Under the pan of a bench balance lies a plate that catches spilled water and 70% ethanol, is earthed through the deck, and lifts off without tools for wiping; it bears only its own weight. In mm from the deck's surface under the pan's middle (x right, y rearward, z up), it fits round a 28 mm collar at (0,0) and four 9.5 mm stop bosses at (±72.3,-81.2) and (±67.2,81.2), whose tops must stay bare. The pan above is 201 deep, 178 wide in front and 165 behind, with its lower edge at z 13.5; a plastic surround has its underside at z 12.3 and an opening 4.5 outside the pan's sides, and its ribs, 1.4 thick, reach the deck at y ±9.5 from x ±88.8 outward; 4,000 a year are needed.

Stainless steel 304 resists water and ethanol without a coating, and its bare metal can earth the plate, provided the deck's paint is masked off where it lies. It is laser-cut from 1 mm sheet and bent twice.

The two side flanges are 12 mm high, 0.3 mm below the surround, and keep most of a spill from running out sideways beneath it. They follow the pan's taper and stand about 3 mm outside its sides, so they can't touch a weighing part. Front and rear stay open, so a cloth wipes straight through without meeting a closed corner.

The floor runs straight across at y ±102.5, 2 mm beyond the pan's bowed ends, so it catches what drips from them, and it still clears the surround. With ends square to the flanges, the rear edge of a plate 200 mm long would run in from y 99.9 at the flanges to 97.1 in the middle, where the pan's edge reaches 100.5, and drops would land up to 3.4 mm behind it on the deck; a front edge at y -100.25 would be 0.25 mm short.

An opening of 30 mm clears the collar. Four of 11 mm clear the stop bosses with about 0.8 mm all round, which keeps the plate from sliding and leaves the bosses bare. Each flange has a notch 21 mm long in its middle. The surround's ribs stand at the notch's ends with 0.3 mm of play, so the plate also holds the surround fore and aft. Each notch reaches 2.5 mm in from the flange's outer face, just past the bend, which leaves the floor 1.6 mm beyond the pan and at least 1 mm short of the ribs. A notch 5 mm deep would cut the floor back to x ±84.9, 0.9 mm inside the pan's edge, and drops would miss the plate there too.

The model, in build123d:

```python
"""Shield plate."""

from math import atan, degrees
from build123d import *

COLLAR_BORE = 22
STOP_D = 9
PAN_FRONT = 178
PAN_REAR = 165
PAN_DEPTH = 201
PAN_BOW = 2.5
SHIELD_T, SHIELD_H, SHIELD_GAP, SHIELD_NOTCH = 1, 12, 4.1, 21
PADS = [(s * x, y) for x, y in ((80.3, -90.2), (74.7, 90.2)) for s in (-1, 1)]
STOPS = [(0.9 * x, 0.9 * y) for x, y in PADS]


def channel(width, height, t, radius=None):
    """The section of sheet bent to a U, standing on the origin."""
    radius = radius or t
    with BuildSketch() as section:
        with Locations((0, height)):
            RectangleRounded(width, 2 * height, radius + t)
            RectangleRounded(width - 2 * t, 2 * (height - t), radius, mode=Mode.SUBTRACT)
        Rectangle(2 * width, 2 * height, mode=Mode.INTERSECT)
    return section.sketch


half = PAN_DEPTH / 2 - PAN_BOW
side = Location(((PAN_FRONT + PAN_REAR) / 4 + SHIELD_GAP, 0), degrees(atan((PAN_FRONT - PAN_REAR) / 4 / half)))
with BuildPart() as shield:
    with BuildSketch(Plane(side * Plane.XZ.location)):
        with Locations((-PAN_FRONT / 2, 0)):
            add(channel(PAN_FRONT, SHIELD_H, SHIELD_T))
    extrude(amount=half + 8, both=True)  # its slanting ends are cut straight below
    with Locations(side):
        Box(5, SHIELD_NOTCH, 3 * SHIELD_H, mode=Mode.SUBTRACT)  # just past the bend, so that the floor still reaches beyond the pan
    Box(PAN_FRONT, PAN_DEPTH + 4, 3 * SHIELD_H, align=(Align.MIN, Align.CENTER, Align.CENTER), mode=Mode.INTERSECT)  # catches drops from the pan's bowed ends
    mirror(about=Plane.YZ)
    Hole(COLLAR_BORE / 2 + 4)
    with Locations(*STOPS):
        Hole(STOP_D / 2 + 1)

result = shield.part
```
